The back of a robot's control box, 345 mm wide and 190 mm high, carries two 92 mm fans (25 deep, holes 82.5 square) that blow in, a mains inlet and a safety socket; 200 a year, painted or otherwise protected. Seen from the front, with x from the middle and height from the deck below: fans at x −68 and 28, height 76; inlet, 28 x 48 with M3 screws 40 apart across, at (95, 146); socket, 12 x 54 with M3 screws 66 apart in height, at (97, 61); a flush M4 earth stud at (20, 168). The deck has M4 clearance holes at x 0 and ±80.5, 22 mm in from the outside, the lid's M3 screws come down at x ±120, 11 mm in, and the side panels begin 18.3 mm in.

One sheet, 1.5 mm steel, is laser-cut, folded to a pan and powder-coated. The folds stiffen it and give the lid and the deck a place to fasten: 18 mm flanges at the sides and top, and three feet 29 mm deep below. The side flanges end 0.3 mm short of the side panels.

The fans and the inlet stand over the feet, so no driver reaches a screw there from above. The feet carry pressed-in M4 nuts, and the screws come up through the deck. An M4 press nut needs 6.9 mm from its middle to a free edge, and the feet's 29 mm leave it 7 mm. Feet 28 mm deep would leave 6 mm, 0.9 mm too little, so the edge would bulge and hold the nut less firmly. Two M3 nuts in the top flange take the lid.

Each fan blows through eleven slots that follow its circle. They are 4 mm wide, too narrow for a finger, at 7 mm pitch, and open about 3,100 mm², some 60 % of the fan's own ring. The cut-outs for inlet and socket are 0.6 mm larger than their bodies.

CAD program (CadQuery, mm):

```python
"""Rear panel, lying on its outside face: x as in the brief, y up from the deck, z into the box.

FAN_Z, STUDS_Z and the second figures of INLET_AT and SOCKET_AT are heights from the bench; the deck lies at DECK_Z.
"""

import math
import cadquery as cq

WIDTH = 345
TOP_Z = 492
TOP_T = 17
DECK_Z = TOP_Z + TOP_T
BOX_T = 1.5
BOX_H = 190
BOX_RETURN = 18
BOX_FOOT = 29                                       # leaves 7 from the M4 press nuts' middle to the free edge; they need 6.9
BOX_NUT, BOX_SCREW = 11, 22                         # from the outside face
BOX_TABS = ((-110, -51), (-27, 27), (51, 110))
END_NUTS = (-120, 120)
VENT = (4, 40)
FANS_X = (-68, 28)
FAN_Z = 585
FAN_W = 92
FAN_PITCH = 82.5
INLET_AT, INLET_SIZE, INLET_PITCH = (95, 655), (28, 48), 40
SOCKET_AT, SOCKET_SIZE, SOCKET_PITCH = (97, 570), (12, 54, 16), 66    # for guard switch or light curtain, and outside stop
STUDS_Z = 677
REAR_STUD_X = 20
CLEAR = {2.5: 2.9, 3: 3.4, 4: 4.5, 5: 5.5, 6: 6.6, 8: 9}
CLINCH = {3: (4.2, 6.3, 1.5), 4: (5.4, 7.9, 2)}     # self-clinching nuts: hole, body, height
X, Y, Z = cq.Vector(1, 0, 0), cq.Vector(0, 1, 0), cq.Vector(0, 0, 1)


def square_of(a, b):
    return [(x, y) for x in (-a / 2, a / 2) for y in (-b / 2, b / 2)]


def pad(w, h, r, t, at):
    """A rectangle with round corners, extruded along z."""
    return cq.Workplane("XY").moveTo(*at).rect(w, h).extrude(t).edges("|Z").fillet(r)


SIDES = (-1, 1)
TABS_X = [(a + b) / 2 for a, b in BOX_TABS]
BOX_BEND = 2 * BOX_T
END_FLAT = WIDTH / 2 - BOX_BEND


def flange(root, out, width, reach):
    """A bend and its leg, standing up to z = reach."""
    c = math.sqrt(0.5)
    inner = BOX_BEND - BOX_T
    return (
        cq.Workplane(cq.Plane(origin=(*root, 0), xDir=out, normal=out.cross(Z)))
        .moveTo(0, 0)
        .threePointArc((BOX_BEND * c, BOX_BEND * (1 - c)), (BOX_BEND, BOX_BEND))
        .lineTo(BOX_BEND, reach)
        .lineTo(inner, reach)
        .lineTo(inner, BOX_BEND)
        .threePointArc((inner * c, BOX_BEND - inner * c), (0, BOX_T))
        .close()
        .extrude(width / 2, both=True)
    )


FAN_SCREWS_AT = [(x + u, FAN_Z + v) for x in FANS_X for u, v in square_of(FAN_PITCH, FAN_PITCH)]
INLET_SCREWS_AT = [(INLET_AT[0] + s * INLET_PITCH / 2, INLET_AT[1]) for s in SIDES]
SOCKET_SCREWS_AT = [(SOCKET_AT[0], SOCKET_AT[1] + s * SOCKET_PITCH / 2) for s in SIDES]

panel = (
    cq.Workplane("XY")
    .moveTo(0, BOX_H / 2)
    .rect(2 * END_FLAT, BOX_H - 2 * BOX_BEND)
    .extrude(BOX_T)
)
for k in range(-5, 6):
    chord = 2 * math.sqrt((FAN_W / 2 - 5) ** 2 - (7 * k) ** 2)
    panel = (
        panel.pushPoints([(x, FAN_Z - DECK_Z + 7 * k) for x in FANS_X])
        .slot2D(round(chord) + VENT[0], VENT[0])
        .cutBlind(BOX_T)
    )
panel = (
    panel.pushPoints([(x, z - DECK_Z) for x, z in FAN_SCREWS_AT])
    .circle(CLEAR[4] / 2)
    .cutBlind(BOX_T)
    .cut(pad(INLET_SIZE[0] + 0.6, INLET_SIZE[1] + 0.6, 1, BOX_T, (INLET_AT[0], INLET_AT[1] - DECK_Z)))
    .cut(pad(SOCKET_SIZE[0] + 0.6, SOCKET_SIZE[1] + 0.6, 1, BOX_T, (SOCKET_AT[0], SOCKET_AT[1] - DECK_Z)))
    .pushPoints([(x, z - DECK_Z) for x, z in INLET_SCREWS_AT + SOCKET_SCREWS_AT])
    .circle(CLEAR[3] / 2)
    .cutBlind(BOX_T)
    .pushPoints([(REAR_STUD_X, STUDS_Z - DECK_Z)])
    .circle(4 / 2)
    .cutBlind(BOX_T)
)

for s in SIDES:
    panel = panel.union(flange((s * END_FLAT, BOX_H / 2), X * s, BOX_H - 2 * BOX_BEND - 1, BOX_RETURN))
panel = panel.union(flange((0, BOX_H - BOX_BEND), Y, 2 * END_FLAT - 1, BOX_RETURN))
for x, (a, b) in zip(TABS_X, BOX_TABS):
    panel = panel.union(flange((x, BOX_BEND), Y * -1, b - a, BOX_FOOT))

rim_holes = (
    cq.Workplane("XZ", origin=(0, BOX_H, 0))
    .pushPoints([(x, BOX_NUT) for x in END_NUTS])
    .circle(CLINCH[3][0] / 2)
    .extrude(BOX_T)
)
foot_holes = (
    cq.Workplane("XZ")
    .pushPoints([(x, BOX_SCREW) for x in TABS_X])
    .circle(CLINCH[4][0] / 2)
    .extrude(-BOX_T)
)

result = panel.cut(rim_holes).cut(foot_holes)
```
